Behind the head of a toy robot sits a small mount on which a child can fit a separate toy barrel. The head offers a flat at least 13 mm wide and 7 mm high, with a 3 mm hole in its middle that is open for 4 mm; on the same axis the barrel has a hole for a 2.4 mm peg, and its end must stand 3.6 mm behind the flat. The mount is pushed in by hand without glue and stays there while the barrel, which weighs a few grams, is put on and taken off. It is used indoors and out, and 200,000 are needed a year.

The mount has to hold the head more firmly than the barrel holds the mount. The peg into the head therefore has four narrow lands that overlap the 3 mm hole by 0.1 mm and crush to size. The barrel's peg is a plain 2.4 mm pin, 1.4 mm long, with a lead-in.

A plate of 8 × 6 mm, 1.1 mm thick, spreads sideways knocks over the head's flat. A block of 5.8 × 4.4 mm on it brings the barrel's seat out to 3.6 mm.

It is moulded in ABS, tough enough for repeated fitting. The parting lies under the plate, with the gripping peg in one half and everything else in the other. A tapered hole about 1.2 mm wide runs up through the peg into the block, so the middle does not become a thick lump that sinks.

The part in build123d (millimetres):

```python
"""Gun mount. The block behind the head that carries the toy barrel.

The head's flat lies at y = 12.4, and the barrel is on its +y side. Both pegs lie on the hole's axis, along y at x = 0, z = 90.5.
"""

import math
from build123d import *

FRONT = Plane.XZ
DRAFT = math.tan(math.radians(1))
LEAD_IN = 0.3
CRUSH, LAND = 0.1, 0.3  # a fixed peg grips by lands of this width, which overlap by CRUSH on the diameter and give to size
CORE_PLAY = 0.1  # between the lands it is so much clear
NECK = (4.6, 90.5)
SKULL_BACK = 12.4
SOCKET_PEG, SOCKET_PLATE, SOCKET_BLOCK, SOCKET_Y = 3, (8, 6), (5.8, 4.4), (13.5, 16, 17.4)


def level(view, h):
    """The plane of a view at that x, y or z."""
    return view.offset(-h if view is FRONT else h)


def sketch(view, h, corners):
    """A face from its corners, each rounded by its own radius."""
    spots, ends = [Vector(c[0], c[1]) for c in corners], []
    for k, corner in enumerate(corners):
        here = spots[k]
        back, on = (spots[k - 1] - here).normalized(), (spots[(k + 1) % len(spots)] - here).normalized()
        if len(corner) < 3:
            ends.append((here,))
            continue
        half = math.radians(back.get_angle(on)) / 2
        run, rise = corner[2] / math.tan(half), corner[2] / math.sin(half) - corner[2]
        ends.append((here + back * run, here + (back + on).normalized() * rise, here + on * run))
    edges = []
    for this, following in zip(ends, ends[1:] + ends[:1]):
        if len(this) == 3:
            edges.append(Edge.make_three_point_arc(*this))
        edges.append(Edge.make_line(this[-1], following[0]))
    return level(view, h) * Face(Wire(edges))


def inset(corners, by):
    """The outline moved inward by so much."""
    spots = [Vector(c[0], c[1]) for c in corners]
    turn = math.copysign(1, sum(a.cross(b).Z for a, b in zip(spots, spots[1:] + spots[:1])))
    moved = []
    for k, corner in enumerate(corners):
        a, b = (spots[k] - spots[k - 1]).normalized(), (spots[(k + 1) % len(spots)] - spots[k]).normalized()
        spot = spots[k] + Vector(-a.Y - b.Y, a.X + b.X) * (turn * by / (1 + a.dot(b)))
        moved.append((spot.X, spot.Y, *(max(r - by * math.copysign(1, turn * a.cross(b).Z), 0.1) for r in corner[2:])))
    return moved


def oblong(u0, u1, v0, v1, *radius):
    return [(u0, v0, *radius), (u1, v0, *radius), (u1, v1, *radius), (u0, v1, *radius)]


def lofted(view, sections, smooth=False):
    """A body through outlines, each given as (level, corners)."""
    with BuildPart() as body:
        loft([sketch(view, h, corners) for h, corners in sections], ruled=not smooth)
    return body.part


def pad(view, corners, start, end, edge=0):
    """A drafted extrusion, widest at its start, with a chamfer round its end."""
    lean, way = abs(end - start) * DRAFT, math.copysign(1, end - start)
    rim = [(end - way * edge, inset(corners, lean))] if edge else []
    return lofted(view, [(start, corners), *rim, (end, inset(corners, lean + edge))])


def prism(view, corners, start, end):
    with BuildPart() as body:
        extrude(sketch(view, start, corners), abs(end - start), dir=(level(view, end).origin - level(view, start).origin).normalized())
    return body.part


def turned(view, at, profile):
    """A round body about the axis through at, from corners (radius, level)."""
    with BuildPart() as body:
        revolve(sketch(FRONT, 0, [(c[0], -c[1] if view is FRONT else c[1], *c[2:]) for c in profile]), Axis.Z)
    return view.location * Pos(*at) * body.part


def boss(view, at, d, start, end):
    """A drafted round post, widest at its start."""
    return turned(view, at, [(0, start), (d / 2, start), (d / 2 - abs(end - start) * DRAFT, end), (0, end)])


def peg(view, at, d, start, end):
    """A straight pin with a lead-in at its end."""
    return turned(view, at, [(0, start), (d / 2, start), (d / 2, end - math.copysign(LEAD_IN, end - start)), (d / 2 - LEAD_IN, end), (0, end)])


def ribbed(view, at, d, start, end):
    """A peg that grips a hole of diameter d by four lands."""
    cross = [prism(view, oblong(at[0] - u, at[0] + u, at[1] - v, at[1] + v), start, end) for u, v in ((d, LAND / 2), (LAND / 2, d))]
    return peg(view, at, d - CORE_PLAY, start, end) + (peg(view, at, d + CRUSH, start, end - math.copysign(0.05, end - start)) & (cross[0] + cross[1]))


def about_neck(w, h):
    return oblong(-w / 2, w / 2, NECK[1] - h / 2, NECK[1] + h / 2, 0.6)
with BuildPart() as mount:
    add(pad(FRONT, about_neck(*SOCKET_PLATE), SKULL_BACK, SOCKET_Y[0]))
    add(pad(FRONT, about_neck(*SOCKET_BLOCK), SOCKET_Y[0], SOCKET_Y[1], 0.4))
    add(peg(FRONT, (0, NECK[1]), 2.4, SOCKET_Y[1], SOCKET_Y[2]))
    add(ribbed(FRONT, (0, NECK[1]), SOCKET_PEG, SKULL_BACK, SKULL_BACK - 2.8))
    add(boss(FRONT, (0, NECK[1]), 1.25, SKULL_BACK - 3, SOCKET_Y[1] - 1), mode=Mode.SUBTRACT)

result = mount.part
```
